Design the shaft of the steering tiller, between its pivot and its handle. All places are from the pivot, with the tiller up.

The pivot is a bolt across a fork 50 wide inside; a sleeve of 19.8 outside diameter turns on it and must be fixed in your part. Two 16 mm bars across the fork, 60 from the pivot, limit the travel to 70 degrees. They sit at 263 and 317 degrees, counted up from straight back, and your part rests on them at each end. It leaves the pivot at 55 degrees.

The handle's box is 40 square inside and slips over the top end, which lies 171 back and 670 up, leaning 4 degrees back from upright. A 4 mm cable goes up to the handle, protected, from a 16 mm snap-in socket in one flank, 70 from the pivot. Somebody may heave sideways with 300 N, 0.85 m from the pivot. 120 a year, outdoors.

A round tube protects the cable and takes a push from any side. At 40 across it leaves 5 each side in the fork, and meets the two stop bars exactly 70 degrees apart. But 40 in the handle's box of 40 leaves no play, and the box may not slip on. So the top 45 of the tube is ground to 0.4 under the box's inside, nominally 39.6 across, before the handle is fitted. The wall there is still 2.3.

The lower run leaves at 55 degrees and the upper at 86, so one bend of 31 degrees joins them. Its 120 radius is three diameters, which suits an ordinary tube bender and lets the cable through. Below the pivot the tube goes on for 65, far enough for its tail to rest on the stop at 60.

The weak section is at the pivot, not at the bend. A sideways heave gives 300 N x 0.85 m = 255 N m there. With 2.5 wall and the sleeve's hole taken out of both sides, that is about 240 MPa, which S355 holds.

A 20 hole goes right across for the pivot's sleeve, which is welded in, and the 16 hole goes through one wall only.

The model, in CadQuery:

```python
"""Tiller tube. Cranked; the cable of the tiller's switches runs inside it."""

from math import cos, radians, sin, tan
import cadquery as cq

TILLER_D = 40
TILLER_WALL = 2.5
TILLER_TAIL = 65
TILLER_LOW, TILLER_RISE, TILLER_HIGH, TILLER_LEAN, TILLER_BEND = 240, 55, 475, 86, 120
TILLER_SOCKET = 70
SOCKET_D = 16
TILLER_TOP_D, TILLER_TOP_L = 39.6, 45  # the top end, ground to 0.4 under the inside of the handle's box


def polar(radius, angle, about=(0, 0)):
    return about[0] + radius * cos(radians(angle)), about[1] + radius * sin(radians(angle))


TILLER_KNEE = polar(TILLER_LOW, TILLER_RISE)
TILLER_END = polar(TILLER_HIGH, TILLER_LEAN, TILLER_KNEE)

tail = polar(-TILLER_TAIL, TILLER_RISE)
setback = TILLER_BEND * tan(radians(TILLER_LEAN - TILLER_RISE) / 2)  # from the knee to either end of the bend
path = (
    cq.Workplane("XY")
    .moveTo(*tail)
    .lineTo(*polar(-setback, TILLER_RISE, TILLER_KNEE))
    .tangentArcPoint(polar(setback, TILLER_LEAN, TILLER_KNEE), relative=False)
    .lineTo(*TILLER_END)
)
tube = (
    cq.Workplane(cq.Plane(origin=(*tail, 0), xDir=(0, 0, 1), normal=(*polar(1, TILLER_RISE), 0)))
    .circle(TILLER_D / 2)
    .circle(TILLER_D / 2 - TILLER_WALL)
    .sweep(path)
)

top = cq.Plane(origin=(*TILLER_END, 0), xDir=(0, 0, 1), normal=(*polar(-1, TILLER_LEAN), 0))  # z looks down the tube
grind = cq.Workplane(top).circle(TILLER_D / 2 + 1).circle(TILLER_TOP_D / 2).extrude(TILLER_TOP_L)
pivot = cq.Workplane("XY").circle(20 / 2).extrude(TILLER_D, both=True)
socket = (
    cq.Workplane("XY")
    .moveTo(*polar(TILLER_SOCKET, TILLER_RISE))
    .circle(SOCKET_D / 2)
    .extrude(TILLER_D)
)

result = tube.cut(grind).cut(pivot).cut(socket)
```
